- Job: cut off an upper corner of a ring frame at 45°, and let a roller fork through to the ring.
- Its outer face lies 1,046.5 mm from the ring's axis and is 594 long between the joints. One end meets an upright post, the other a level beam, both 200 × 75 channel open toward the ring.
- Corner plates lap its front and back faces, 200 apart.
- The fork passes through its middle, along the radius. It measures 160 along the member and 148 across, and carries a roller 160 in diameter and 100 wide. It must come out complete with its roller.
- In service the fork is set up to 3 mm either way across the member.
- Two pads for the fork's bolts are welded to the outer face, at 215 centres.
- The roller keeps the ring in its plane. Of 8.8 kN along the ring's axis, an even share is 2.2 kN, acting at 850 mm radius. If the rollers aren't quite in line, two opposite ones can take it all, 4.4 kN each.
- Yearly need: 240.

The member continues the frame's 200 × 75 channel, in S235. Both ends are mitred at 22.5°, half of the 45° turn at each joint, so web and flanges line up with post and beam. The web faces outward, square to the fork's path, and gives the bolt pads a flat seat.

The fork goes through a window of 174 × 156 with 8 mm corners. Along the member this leaves 7 mm on each side of the fork, and 5 mm where the pads overlap the window's ends. Across it there are 4 mm, of which the 3 mm of setting uses most, so 1 mm remains. The window stops 13 mm short of each flange's inner face, and both flanges run through whole.

The side load acts 196.5 mm from the outer face: 2.2 × 0.1965 = 0.43 kN m for the member to carry past the window. When the ring leans on two opposite rollers alone, it is 4.4 × 0.1965 = 0.86 kN m. The two flanges, 191 apart between their middles, take that as 4.5 kN each. A 9 × 75 flange, reckoned as a beam 594 long with this load at its middle, is stressed to 80 N/mm², against a yield point of 235.

The window is milled after the frame is welded but before the pads, which overlap its ends by 2 mm, go on, so that welding distortion can't move it away from the roller's place.

CAD program (build123d, mm):

```python
"""Diagonal."""

from math import radians, sqrt, tan
from build123d import *

CORNER = 420
CHANNEL_W, CHANNEL_H, CHANNEL_T = 200, 75, 9  # hot-rolled; its flanges' taper and root radii are left out
DIAGONAL_L = CORNER * sqrt(2)
SLOPE_MITRE = 22.5
WINDOW_L, WINDOW_W, WINDOW_CORNER = 174, 156, 8  # its long edges run about 2 mm into the channel's root radii


def channel(length, start, end):
    """A frame member along X, its back on z = 0, mitred at both ends."""
    with BuildPart() as member:
        with BuildSketch(Plane.YZ):
            Rectangle(CHANNEL_W, CHANNEL_H, align=(Align.CENTER, Align.MIN))
            with Locations((0, CHANNEL_T)):
                Rectangle(CHANNEL_W - 2 * CHANNEL_T, CHANNEL_H, align=(Align.CENTER, Align.MIN), mode=Mode.SUBTRACT)
        extrude(amount=length / 2, both=True)
        with BuildSketch(Plane.XZ):
            Polygon((-length / 2, 0), (length / 2, 0), (length / 2 - CHANNEL_H * tan(radians(end)), CHANNEL_H),
                    (CHANNEL_H * tan(radians(start)) - length / 2, CHANNEL_H), align=None)
        extrude(amount=CHANNEL_W, both=True, mode=Mode.INTERSECT)
    return member.part


with BuildPart() as diagonal:
    add(channel(DIAGONAL_L, SLOPE_MITRE, SLOPE_MITRE))
    with BuildSketch():  # the roller fork goes through this window
        RectangleRounded(WINDOW_L, WINDOW_W, WINDOW_CORNER)
    extrude(amount=CHANNEL_T, mode=Mode.SUBTRACT)

result = diagonal.part
```
